- Joins a frameless motor to its planetary gear inside an oil-filled barrel of 44 mm bore, and passes up to 50 W of motor heat to that barrel.
- Datum: the gear's front face; distances run forward.
- Gear: 40 mm across, reaching back 13 mm. It has threads for three radial M2 screws at -9.7 mm. Three bolt heads, 4.5 mm across and 2.5 high, stand on the datum at 17 mm radius; the threads lie 30° anticlockwise from them, seen from the front.
- Rear motor bearing: 15 mm outside, from 1.5 to 6.5 mm.
- Stator: 40 mm across, from 14.5 to 49.5 mm, with 37 mm windings 7 mm longer at each end. A notch at 45 mm, 2.6 wide and 1.3 deep, must set its angle, in line with one bolt head. The rotor's air gap is 0.5 mm.
- End shield: 40 mm pilot from 59 to 65 mm, with three radial M2 screws at 62, at the same angles as the gear's.
- Oil must reach the gear. Its front has three 2.7 mm oil holes at 17 mm radius, midway between the bolts, and six slots at 13.3 mm radius, 21° to either side of those holes.
- Torque: 0.8 N m at most.
- One per thruster, 350 a year.

Heat and alignment decide this part. It is 6061 aluminium, 43.9 mm outside, so only 0.05 mm of oil separates it from the barrel around the stator. Two waists of 42 mm save weight where little heat passes.

With a 0.5 mm air gap, stator and bearing must share an axis. Both seats open forward, so they are turned in one chucking; the gear's bore follows in the next. A 6.5 mm wall between them holds the bearing against a 13 mm lip.

That wall is also a sieve. Three 4.8 mm holes clear the bolt heads, six of 8 mm bring oil to the teeth, and three of 2.7 mm at 17 mm radius lead oil further back. A tapped M2.5 hole at the notch takes a set screw that keys the stator.

Countersunk holes keep the M2 heads inside the barrel's bore. At 0.8 N m each of three screws carries about 13 N.

The part in CadQuery (millimetres):

```python
"""Motor mount. Z points forward; the gear's front face, the brief's datum, is at z = 30."""

import math
import cadquery as cq

LEAD = 0.3  # lead-in chamfer
BORE_D = 44
SPIGOT_L = 17
GEAR_D = 40
RING_W = 6.5
PLATE_T = 0.5
BOLT_R = 17
BOLT_HOLE_D = 2.7
GEAR_HOLES = 6
CASE_FLANGE_T = 6
RING_AT = SPIGOT_L + CASE_FLANGE_T
MOUNT_D, MOUNT_AT, MOUNT_END_AT = BORE_D - 0.1, SPIGOT_L + 0.2, 95
WAIST_D, WAISTS_AT = 42, ((23.5, 45), (79, 89))
MOUNT_WALL_AT, MOUNT_WALL_T, WINDING_ROOM_D = RING_AT + RING_W + PLATE_T, 6.5, 39
MOTOR_BEARING, MOTOR_LIP_D = (6, 15, 5), 13  # 696, open to the oil
STATOR_D = 40
STACK_AT = 44.5
STATOR_KEY_AT = 75
STATOR_KEY_L = 3
SHIELD_AT = 89
MOTOR_BEARINGS_AT = (MOUNT_WALL_AT + MOUNT_WALL_T - MOTOR_BEARING[2], SHIELD_AT)
MOUNT_SCREWS_AT, MOUNT_SCREW_TURN, MOUNT_SCREW_R, MOUNT_HOLE_D, MOUNT_SCREW_HEAD = (20.3, 92), 30, 21.8, 2.2, 4.5
WINDOW_R = 13.2
WINDOW_D = 8
WINDOW_SPREAD = 21
HEAD_WINDOW_D = 4.8
LEAD_TURNS = (60, 180, 300)


def polar(radius, degrees):
    return radius * math.cos(math.radians(degrees)), radius * math.sin(math.radians(degrees))


def thirds(first=0):
    return [first + 120 * k for k in range(3)]


WINDOW_TURNS = [turn + side * WINDOW_SPREAD for turn in LEAD_TURNS for side in (-1, 1)]

wall_front = MOUNT_WALL_AT + MOUNT_WALL_T
waists = [c for a, b in WAISTS_AT for c in ((MOUNT_D, a), (WAIST_D, a + 2), (WAIST_D, b - 2), (MOUNT_D, b))]
corners = [  # (diameter, z)
    (GEAR_D, MOUNT_AT), (MOUNT_D, MOUNT_AT), *waists, (MOUNT_D, MOUNT_END_AT), (STATOR_D, MOUNT_END_AT), (STATOR_D, STACK_AT),
    (WINDING_ROOM_D, STACK_AT), (WINDING_ROOM_D, wall_front), (MOTOR_BEARING[1], wall_front), (MOTOR_BEARING[1], MOTOR_BEARINGS_AT[0]),
    (MOTOR_LIP_D, MOTOR_BEARINGS_AT[0]), (MOTOR_LIP_D, MOUNT_WALL_AT), (GEAR_D, MOUNT_WALL_AT)]
bearing_reach = MOTOR_BEARING[1] / 2 + 0.5
bearing_mouth = cq.selectors.BoxSelector(
    (-bearing_reach, -bearing_reach, wall_front - 0.1), (bearing_reach, bearing_reach, wall_front + 0.1), boundingbox=True)

mount = (
    cq.Workplane("XZ")
    .polyline([(d / 2, z) for d, z in corners])
    .close()
    .revolve(360, (0, 0), (0, 1))
    .faces("<Z or >Z")
    .chamfer(LEAD)
    .edges(bearing_mouth)
    .chamfer(LEAD)
)
mount = (
    mount.copyWorkplane(cq.Workplane("XY", origin=(0, 0, wall_front)))
    .polarArray(BOLT_R, 0, 360, 3)  # room for the heads of the gear bolts
    .hole(HEAD_WINDOW_D, MOUNT_WALL_T)
    .pushPoints([polar(WINDOW_R, turn) for turn in WINDOW_TURNS])  # oil ways to the teeth
    .hole(WINDOW_D, MOUNT_WALL_T)
    .polarArray(BOLT_R, 360 / GEAR_HOLES, 360, 3)  # oil ways on through the gear
    .hole(BOLT_HOLE_D, MOUNT_WALL_T)
)
mount = mount.copyWorkplane(cq.Workplane("YZ", origin=(MOUNT_D / 2, 0, STATOR_KEY_AT))).hole(2.5, STATOR_KEY_L)

# a countersunk screw hole along X, with room for the head above it
screw = (
    cq.Workplane("XY")
    .polyline([
        (MOUNT_SCREW_R - 3, 0),
        (MOUNT_SCREW_R - 3, MOUNT_HOLE_D / 2),
        (MOUNT_SCREW_R - (MOUNT_SCREW_HEAD - MOUNT_HOLE_D) / 2, MOUNT_HOLE_D / 2),
        (MOUNT_SCREW_R, MOUNT_SCREW_HEAD / 2),
        (MOUNT_SCREW_R + 3, MOUNT_SCREW_HEAD / 2),
        (MOUNT_SCREW_R + 3, 0),
    ])
    .close()
    .revolve(360, (0, 0), (1, 0))
)
for turn in thirds(MOUNT_SCREW_TURN):
    for z in MOUNT_SCREWS_AT:
        mount = mount.cut(screw.rotate((0, 0, 0), (0, 0, 1), turn).translate((0, 0, z)))

result = mount
```
